- Three jobs at the rear end of a motor's hollow shaft: carry the angle sensor's magnet on the axis, press on a spring washer, and plug the bore.
- z = 0 is the shaft's end face; +z points away from the shaft.
- Shaft: register 12.3 in diameter, down to z = −1.5, then M12 × 0.75 thread to z = −6.35.
- Spring washer: 15.2 × 17.8, resting on a bearing ring at z = −0.5. It must be held down to z = 0, where it pushes back with about 20 N.
- Magnet: 6 in diameter, 2.5 thick, magnetised across. Its field must not be shunted.
- Sensor chip: face at z = 2.8, fixed; the magnet should stand 1.2 from it.
- Turns at up to 580 rpm. The angle must not shift once set.
- Indoors, 2,000 a year.

A steel holder would draw off the sensor magnet's field, so this one is brass C360, which is non-magnetic and turns freely. Thread and pilot are turned on the bar. A bush then grips the pilot while the magnet's seat is bored, so the two stay concentric.

The 12.28 mm pilot centres the piece in the shaft's register, and the M12 × 0.75 thread behind a 10.8 mm relief only clamps. Thread lock keeps the holder's angle. The magnet has 0.05 mm of play in its seat, so it is glued in, or it could turn there.

A flange 17.8 mm across and 0.9 mm thick seats on the shaft's end and covers the washer, so the shaft, not the tightening torque, sets the spring's height.

The magnet sits in a 6.05 mm seat, 2.5 mm deep, in a boss that ends at z = 1.6. That leaves the 1.2 mm to the chip. A 9 mm bore from the front removes weight and leaves a 1 mm floor under the magnet.

Two 1.5 mm holes, 14.2 mm apart, take a pin spanner, as there is no height for a hexagon.

CAD program (FreeCAD, mm):

```python
"""Magnet holder. Plugs the shaft, loads the wave washer and carries the encoder magnet; z = 0 seats on the shaft's end."""

import FreeCAD as App
import Part
from FreeCAD import Vector

EDGE_BREAK = 0.1
LEAD_IN = 0.3
WASHER_D = 17.8
HOLDER_THREAD_D = 12.0
HOLDER_THREAD_L = 5.6
PILOT_D, PILOT_L, PILOT_PLAY = 12.3, 1.2, 0.02  # centres the holder in the shaft
HOLDER_NECK_D, HOLDER_NECK_L = 10.8, 1.2
HOLDER_FLANGE_T = 0.9
HOLDER_BOSS_D, HOLDER_BOSS_H = 8.4, 1.6
HOLDER_BORE, HOLDER_BORE_L = 9.0, 3.7
SPANNER_D, SPANNER_SPAN = 1.5, 14.2
SENSE_T = 2.5
SENSE_SEAT_D = 6.05
HOLDER_NECK_Z = -PILOT_L - HOLDER_NECK_L
SPANNER_HOLES = [(side * SPANNER_SPAN / 2, 0) for side in (1, -1)]
HOLDER_SECTION = [
    (HOLDER_BORE / 2, -HOLDER_THREAD_L),
    (HOLDER_THREAD_D / 2, -HOLDER_THREAD_L, 0.6),
    (HOLDER_THREAD_D / 2, HOLDER_NECK_Z),
    (HOLDER_NECK_D / 2, HOLDER_NECK_Z),
    (HOLDER_NECK_D / 2, -PILOT_L),
    ((PILOT_D - PILOT_PLAY) / 2, -PILOT_L, EDGE_BREAK),
    ((PILOT_D - PILOT_PLAY) / 2, 0),
    (WASHER_D / 2, 0, EDGE_BREAK),
    (WASHER_D / 2, HOLDER_FLANGE_T, EDGE_BREAK),
    (HOLDER_BOSS_D / 2, HOLDER_FLANGE_T),
    (HOLDER_BOSS_D / 2, HOLDER_BOSS_H, EDGE_BREAK),
    (SENSE_SEAT_D / 2, HOLDER_BOSS_H, LEAD_IN),
    (SENSE_SEAT_D / 2, HOLDER_BOSS_H - SENSE_T),
    (0, HOLDER_BOSS_H - SENSE_T),
    (0, HOLDER_BORE_L - HOLDER_THREAD_L),
    (HOLDER_BORE / 2, HOLDER_BORE_L - HOLDER_THREAD_L),
]


def chamfered(section):
    """The points of a half section, with two in the place of each chamfered corner."""
    points = []
    for k, (r, z, *size) in enumerate(section):
        corner = Vector(r, 0, z)
        if not size:
            points.append(corner)
            continue
        for neighbour in (section[k - 1], section[(k + 1) % len(section)]):
            way = Vector(neighbour[0] - r, 0, neighbour[1] - z).normalize() * size[0]
            points.append(corner + way)
    return points


def half_section(section):
    points = chamfered(section)
    return Part.Face(Part.makePolygon(points + points[:1]))


holder = half_section(HOLDER_SECTION).revolve(Vector(0, 0, 0), Vector(0, 0, 1), 360)
for x, y in SPANNER_HOLES:
    holder = holder.cut(Part.makeCylinder(SPANNER_D / 2, HOLDER_FLANGE_T + 2, Vector(x, y, -1)))

result = holder
Part.show(result)
```
